A robot's turret must turn 180° either way and then be stopped for certain, so its fixed base holds a stop that swings aside. Datum is the stop's pivot: a level 25 mm pin that points outward from the turning axis, in a slot 27 mm wide, 308 mm from that axis at mid-width. A toe on the turret passes above. It reaches from 106 to 152 mm over the pin and is about 40 mm wide.

The stop swings 22° each way, until a polyurethane buffer of 60 x 30 mm with an M10 stud, 55 mm below the pin, meets a wall. If the buffer crushes, the stop must strike a step in the base at 28°, from 100 mm below the pin downward. It must then hold the drive's 21 kN·m. A full-speed run may bend it, but not break it. 60 a year.

The stop is a flat lever, laser cut from 25 mm plate of 42CrMo4. The head reaches 170 mm above the pin, so at 28° its struck side still rises about 50 mm above the toe's underside and covers the toe's full height of 46 mm.

The toe pushes with 21 / 0.308 = 68 kN, which is 77 kN square to the leaning head. That acts about 79 mm above the neck's root, where the section is 46 x 25 mm: 77,000 × 79 / 8,800 = 690 MPa. Quenching and tempering to 30 HRC holds that with little to spare, yet leaves the steel tough.

The neck narrows to 34 mm toward the head. In an overrun it bends over its whole length and takes up energy before tail or pin give.

The tail is 60 mm wide and 120 mm long, to meet the step squarely. One M10 thread right across it takes both buffers. The eye has 0.6 mm of play, so that the lever swings freely in dust.

The part in CadQuery (millimetres):

```python
"""Stop dog."""

import math
import cadquery as cq

DOG_T = 25
DOG_PIN = 25
DOG_HEAD = 170
DOG_HEAD_HALF = 17
DOG_NECK_HALF = 23
DOG_HUB_R = 38
DOG_LEVER = 55
DOG_TAIL = 120
DOG_TAIL_HALF = 30
SMALL_BUFFER_STUD = 10


def touch(x, y, turn):
    """The point where the line from (x, y) touches the hub; turn is 1 for anticlockwise of the corner, -1 for clockwise."""
    a = math.atan2(y, x) + turn * math.acos(DOG_HUB_R / math.hypot(x, y))
    return DOG_HUB_R * math.cos(a), DOG_HUB_R * math.sin(a)


# corners of one side, each (x, y, rounding radius), below and above the hub
DOG_TAIL_SIDE = [(DOG_TAIL_HALF, -DOG_TAIL, 2), (DOG_TAIL_HALF, 14 - DOG_HUB_R, 2)]
DOG_HEAD_SIDE = [(DOG_NECK_HALF, DOG_HUB_R - 6, 12), (DOG_HEAD_HALF, 72, 80),
                 (DOG_HEAD_HALF, DOG_HEAD, 4)]   # the neck tapers, so that it bends over its whole length before tail, pin or toe give
DOG_EYE = DOG_PIN + 0.6

low_x, low_y = touch(*DOG_TAIL_SIDE[-1][:2], 1)
high_x, high_y = touch(*DOG_HEAD_SIDE[0][:2], -1)

dog = (
    cq.Workplane("XY")
    .moveTo(DOG_TAIL_HALF, -DOG_TAIL)
    .lineTo(DOG_TAIL_HALF, 14 - DOG_HUB_R)
    .lineTo(low_x, low_y)
    .threePointArc((DOG_HUB_R, 0), (high_x, high_y))
    .lineTo(DOG_NECK_HALF, DOG_HUB_R - 6)
    .lineTo(DOG_HEAD_HALF, 72)
    .lineTo(DOG_HEAD_HALF, DOG_HEAD)
    .lineTo(-DOG_HEAD_HALF, DOG_HEAD)
    .lineTo(-DOG_HEAD_HALF, 72)
    .lineTo(-DOG_NECK_HALF, DOG_HUB_R - 6)
    .lineTo(-high_x, high_y)
    .threePointArc((-DOG_HUB_R, 0), (-low_x, low_y))
    .lineTo(-DOG_TAIL_HALF, 14 - DOG_HUB_R)
    .lineTo(-DOG_TAIL_HALF, -DOG_TAIL)
    .close()
    .extrude(DOG_T)
)

for x, y, r in DOG_TAIL_SIDE + DOG_HEAD_SIDE:
    corners = cq.selectors.BoxSelector((-x - 1, y - 1, 0), (x + 1, y + 1, DOG_T))
    dog = dog.edges("|Z").edges(corners).fillet(r)

eye = cq.Workplane("XY").circle(DOG_EYE / 2).extrude(DOG_T)
buffer_tap = (
    cq.Workplane("YZ")
    .center(-DOG_LEVER, DOG_T / 2)
    .circle(SMALL_BUFFER_STUD / 2)
    .extrude(DOG_TAIL_HALF, both=True)
)

result = dog.cut(eye).cut(buffer_tap)
```
